- Job: presses a thin blade on to a flat steel table, and leads the leather shaving up and away.
- Datum: middle of the table's front edge, on its top face; y rearward, z up.
- Blade: 100 x 18 x 0.5 mm, lying on the table with its spine at y = 17 and its edge at y = 35. The table ends at y = 27.
- Two M8 button-head screws, heads 14 mm across, at x = ±28.5, y = 13, threaded into the table. Each pulls 1.9 kN, and the blade's spine rests against their shanks.
- M5 nuts, 9.2 mm over corners, stand on the table at x = ±42.75, y = 6.
- Setting screws with 8.5 mm heads at x = ±58, y = 19.5.
- Shavings up to 70 mm wide and 4.5 mm thick, often damp, slide over it from the edge.
- Users change blades often.
- 3,000 a year.

A flat plate laid half on a blade and half on nothing would tip as the screws tighten. So I leave a heel 7.5 mm wide along the front and relieve the underside behind it by 0.5 mm, the blade's thickness. The plate then stands level on table and blade. Each screw head reaches over both, and by levers the blade gets 5.5/9.5 of the pull, about 1.1 kN per screw.

It is 3 mm 304 stainless, bare, so damp leather can't pick up rust or paint. At 106 mm wide it covers the blade's whole length. It ends at y = 28, leaving 7 mm of blade free, and its rear edge is bevelled at 30 degrees for the shaving to climb, above a 0.4 mm land.

The front corners are cut back to a width of 72 mm, 12.5 mm deep, to pass the nuts. The outline is laser cut, with 3 mm radii at the front and notch corners; relief and bevel are milled.

The part in CadQuery (millimetres):

```python
"""Clamp plate. Here y = 0 lies 40 mm behind the brief's datum, the table's front edge."""

from math import radians, tan
import cadquery as cq

CLEAR = {3: 3.4, 4: 4.3, 5: 5.3, 8: 9}
PLATE = 3
FRONT = -40  # front faces of table and clamp plate
BLADE_W = 18
BLADE_T = 0.5
EDGE_Y = -5
CLAMP_W, CLAMP_D, CLAMP_R, CLAMP_BEVEL, CLAMP_LAND = 106, 28, 3, 30, 0.4
CLAMP_REAR = FRONT + CLAMP_D
NOTCH_X, NOTCH_D = 36, 12.5
HEEL = 7.5  # the plate stands on this front strip and on the blade, and each screw's head reaches over both
CLAMP_X = 28.5
CLAMP_THREAD = 8
CLAMP_Y = EDGE_Y - BLADE_W - CLAMP_THREAD / 2  # the screws back the blade's spine
SIDES = (-1, 1)
ABOVE = (True, True, False)


def both(x, y):
    return [(side * x, y) for side in SIDES]


CLAMP_HOLES = both(CLAMP_X, CLAMP_Y)


def clamp_blank():
    notches = (
        cq.Workplane("XY")
        .pushPoints(both(CLAMP_W / 2, FRONT))
        .rect(CLAMP_W - 2 * NOTCH_X, 2 * NOTCH_D)
        .extrude(PLATE)
    )
    holes = (
        cq.Workplane("XY")
        .pushPoints(CLAMP_HOLES)
        .circle(CLEAR[CLAMP_THREAD] / 2)
        .extrude(PLATE)
    )
    return (
        cq.Workplane("XY")
        .center(0, FRONT + CLAMP_D / 2)
        .rect(CLAMP_W, CLAMP_D)
        .extrude(PLATE)
        .cut(notches)
        .edges("|Z and (not >Y)")
        .fillet(CLAMP_R)
        .cut(holes)
    )


foot = BLADE_T + CLAMP_LAND
blade_step = (
    cq.Workplane("XY")
    .center(0, FRONT + HEEL + CLAMP_D / 2)
    .box(CLAMP_W, CLAMP_D, BLADE_T, centered=ABOVE)
)
bevel = (  # the shaving rides up this bevel
    cq.Workplane("YZ")
    .polyline([
        (CLAMP_REAR, foot),
        (CLAMP_REAR, PLATE),
        (CLAMP_REAR - (PLATE - foot) / tan(radians(CLAMP_BEVEL)), PLATE),
    ])
    .close()
    .extrude(CLAMP_W / 2, both=True)
)

result = clamp_blank().cut(blade_step).cut(bevel)
```
